This gear takes the drive from a motor pinion to the hollow input sleeve of a robot's base reducer. The pinion has 22 teeth of module 2, 20° pressure angle, and its axis stands 105 mm from the sleeve's. From the sleeve's flange face, the datum, the pinion's teeth reach from 0.5 mm below to 15.5 mm above. The sleeve offers a 77.98 mm pilot, 15 mm long, and six M5 threads on a 94 mm circle. A fixed roof lies 16 mm above the datum, and the room round the gear is 180 mm across. Torque peaks at 75 N m in both directions, at up to 1,010 rpm, in semi-fluid grease. Play at the teeth shows at the robot's hand. Production is 1,500 a year.

A centre distance of 105 mm at module 2 means 105 teeth in all, so this gear has 83. Its tip circle of 170 mm leaves 5 mm to the wall.

The peak tooth force is 75 / 0.083 = 900 N. Over a 14 mm face that is only 64 N/mm; speed and play are the harder demands. The pitch line runs at 8.8 m/s, so the gear is hobbed from 16MnCr5, case-hardened and then ground on its flanks. The bore is ground too, to 78 mm, because the pilot alone centres the teeth.

The 14 mm face lies wholly within the pinion's 16 mm, so small errors in height do not shorten the contact. It also leaves 2 mm below the roof. Screw heads cannot stand up there, so six 10 mm counterbores, 5 mm deep, sink them flush and leave 9 mm of steel under each head.

CAD program (build123d, mm):

```python
"""J1 centre gear."""

import math
from typing import NamedTuple
from build123d import *

X, Y, Z = Vector(1, 0, 0), Vector(0, 1, 0), Vector(0, 0, 1)
LEAD_IN = 0.6
PITCH = {3: 0.5, 4: 0.7, 5: 0.8, 6: 1, 8: 1.25, 10: 1.5, 12: 1.75}
FINE_PITCH = {12: 1, 16: 1.5}
CLEARANCE = {3: 3.4, 4: 4.5, 5: 5.5, 6: 6.6, 8: 9, 10: 11, 16: 18}
CAP_HEAD = {3: (5.5, 2.5), 4: (7, 3), 5: (8.5, 4), 6: (10, 5), 8: (13, 6), 10: (16, 8)}  # ISO 4762: head, key
DRILL_POINT = 140


class Gear(NamedTuple):
    module: float
    teeth: int
    width: float

    @property
    def r(self):
        return self.module * self.teeth / 2

    @property
    def tip(self):
        return self.r + self.module

    @property
    def backlash(self):
        return 0.06 * self.module


J1_WHEEL = Gear(2, 83, 14)


def frame(origin, way=Z, across=None):
    """A place whose z points along way."""
    return Plane(origin, across or (Y if abs(way.X) > 0.9 else X - way * way.X), way).location


def polar(r, angle):
    return r * math.cos(math.radians(angle)), r * math.sin(math.radians(angle))


def spaced(count, start=0):
    return [start + 360 * k / count for k in range(count)]


def circle_of(diameter, angles, z=0, at=Location()):
    """Points of a bolt circle about the z of a place."""
    return [(at * Pos(*polar(diameter / 2, a), z)).position for a in angles]


def outline(corners):
    """A flat face through corners (u, v) or (u, v, radius)."""
    points, arcs = [Vector(c[0], c[1]) for c in corners], []
    for k, p in enumerate(points):
        r = corners[k][2] if len(corners[k]) > 2 else 0
        a, b = (points[k - 1] - p).normalized(), (points[(k + 1) % len(points)] - p).normalized()
        half = math.radians(a.get_angle(b)) / 2
        arcs.append((p + a * (r / math.tan(half)), p + (a + b).normalized() * (r / math.sin(half) - r), p + b * (r / math.tan(half))) if r else (p,))
    sides = [Edge.make_three_point_arc(*arc) for arc in arcs if len(arc) > 1]
    sides += [Edge.make_line(a[-1], b[0]) for a, b in zip(arcs, arcs[1:] + arcs[:1]) if (a[-1] - b[0]).length > 1e-6]
    face = Face(Wire(sides))
    return face if face.normal_at().Z > 0 else outline(corners[::-1])


def turned(corners, at=Location()):
    """A body of revolution about z through corners (r, z)."""
    with BuildPart() as part:
        revolve(Plane.XZ * outline(corners), Axis.Z)
    return at * part.part


def stepped(*steps, inside=False, lead=LEAD_IN):
    """One side of a turned profile from steps (diameter, from z, to z); every corner that stands proud has a lead-in."""
    side, points = -1 if inside else 1, []
    for k, (d, z0, z1) in enumerate(steps):
        low, high = (not 0 <= j < len(steps) or side * (d - steps[j][0]) > 3 * lead for j in (k - 1, k + 1))
        points += [(d / 2 - side * lead, z0), (d / 2, z0 + lead)] if low else [(d / 2, z0)]
        points += [(d / 2, z1 - lead), (d / 2 - side * lead, z1)] if high else [(d / 2, z1)]
    return points


class Profile(NamedTuple):
    """A turned blank: its outside and its bore, both with z rising."""
    outside: list
    inside: list

    def solid(self):
        return turned(self.outside + self.inside[::-1])


class Hole(NamedTuple):
    at: Vector
    way: Vector
    d: float
    depth: float
    kind: str = "drill"  # or tap, ream
    blind: bool = False
    over: float = 0.5  # how far metal may stand above the mouth
    fine: bool = False

    @property
    def pitch(self):
        return (FINE_PITCH if self.fine else PITCH)[self.d] if self.kind == "tap" else 0

    @property
    def drill(self):
        return self.d - (0.2 if self.kind == "ream" else self.pitch)

    @property
    def drilled(self):
        """Depth of the drill's full diameter."""
        return self.depth + self.blind * (1 if self.kind == "ream" else 3 * self.pitch)

    @property
    def point(self):
        return self.drill / 2 / math.tan(math.radians(DRILL_POINT / 2))

    def solid(self):
        pilot = [(self.drill / 2, -self.depth), (self.drill / 2, -self.drilled)] if self.drilled > self.depth else []
        return turned([(0, self.over), (self.d / 2, self.over), (self.d / 2, -self.depth), *pilot, (0, -self.drilled - self.blind * self.point)], frame(self.at, self.way))


class Bore(NamedTuple):
    """A round seat, pocket or spot face. A fit is finished to H7 and has a lead-in."""
    at: Vector
    way: Vector
    d: float
    depth: float
    core: float = 0  # diameter that is open beforehand
    fit: bool = False
    over: float = 0.5

    def solid(self):
        r = self.d / 2
        mouth = [(r, -LEAD_IN), (r + LEAD_IN + self.over, self.over)] if self.fit else [(r, self.over)]
        return turned([(0, self.over), (0, -self.depth), (r, -self.depth), *mouth], frame(self.at, self.way))


def clear(points, way, d, depth):
    return [Hole(p, way, CLEARANCE[d], depth) for p in points]


def counterbores(points, way, d, over):
    return [Bore(p, way, CAP_HEAD[d][0] + (1 if d < 5 else 1.5), 0, over=over) for p in points]


def machine(cuts):
    """Cuts the features, one side of the piece at a time."""
    for way in dict.fromkeys(tuple(cut.way) for cut in cuts):
        add([cut.solid() for cut in cuts if tuple(cut.way) == way], mode=Mode.SUBTRACT)


J1_WHEEL_BOLTS = (94, spaced(6))


def tooth_gaps(gear, z0, z1):
    """What the hob takes from a blank: involute gaps of 20 degrees, one of them on +x."""
    base, root, rim = gear.r * math.cos(math.radians(20)), gear.r - 1.25 * gear.module, gear.tip + 0.2

    def half_gap(r):
        involute = [math.tan(a) - a for a in (math.acos(min(base / r, 1)), math.radians(20))]
        return math.degrees((math.pi * gear.module / 2 + gear.backlash) / (2 * gear.r) + involute[0] - involute[1])

    def flank(side):
        foot, *curve = (Vector(*polar(r, side * half_gap(r)), z0) for r in (root, max(root, base), gear.r + 0.1 * gear.module, rim))
        return [Edge.make_three_point_arc(*curve), *([Edge.make_line(foot, curve[0])] if base > root else [])], foot, curve[-1]

    (left, a, b), (right, c, d) = flank(1), flank(-1)
    gap = Solid.extrude(Face(Wire([*left, *right, Edge.make_line(a, c), Edge.make_line(b, d)])), Z * (z1 - z0))
    return [gap.moved(Rot(0, 0, angle)) for angle in spaced(gear.teeth)]


class Wheel(NamedTuple):
    """A ring gear on a pilot, bolted to a reducer's input."""
    gear: Gear
    bore: float
    bolts: tuple
    bolt: int

    @property
    def grip(self):
        return self.gear.width - self.bolt

    @property
    def cuts(self):
        return counterbores(circle_of(*self.bolts, self.grip), Z, self.bolt, self.bolt + 0.5) + clear(circle_of(*self.bolts), -Z, self.bolt, self.grip)

    def blank(self, stock=0):
        return Profile(stepped((2 * self.gear.tip, 0, self.gear.width), lead=0.4), stepped((self.bore - 2 * stock, 0, self.gear.width), inside=True, lead=LEAD_IN + stock))


J1_CENTRE = Wheel(J1_WHEEL, 78, J1_WHEEL_BOLTS, 5)
sizes = J1_CENTRE

with BuildPart() as part:
    add(sizes.blank().solid())
    machine(sizes.cuts)
    add(tooth_gaps(sizes.gear, 0, sizes.gear.width), mode=Mode.SUBTRACT)

result = part.part
```
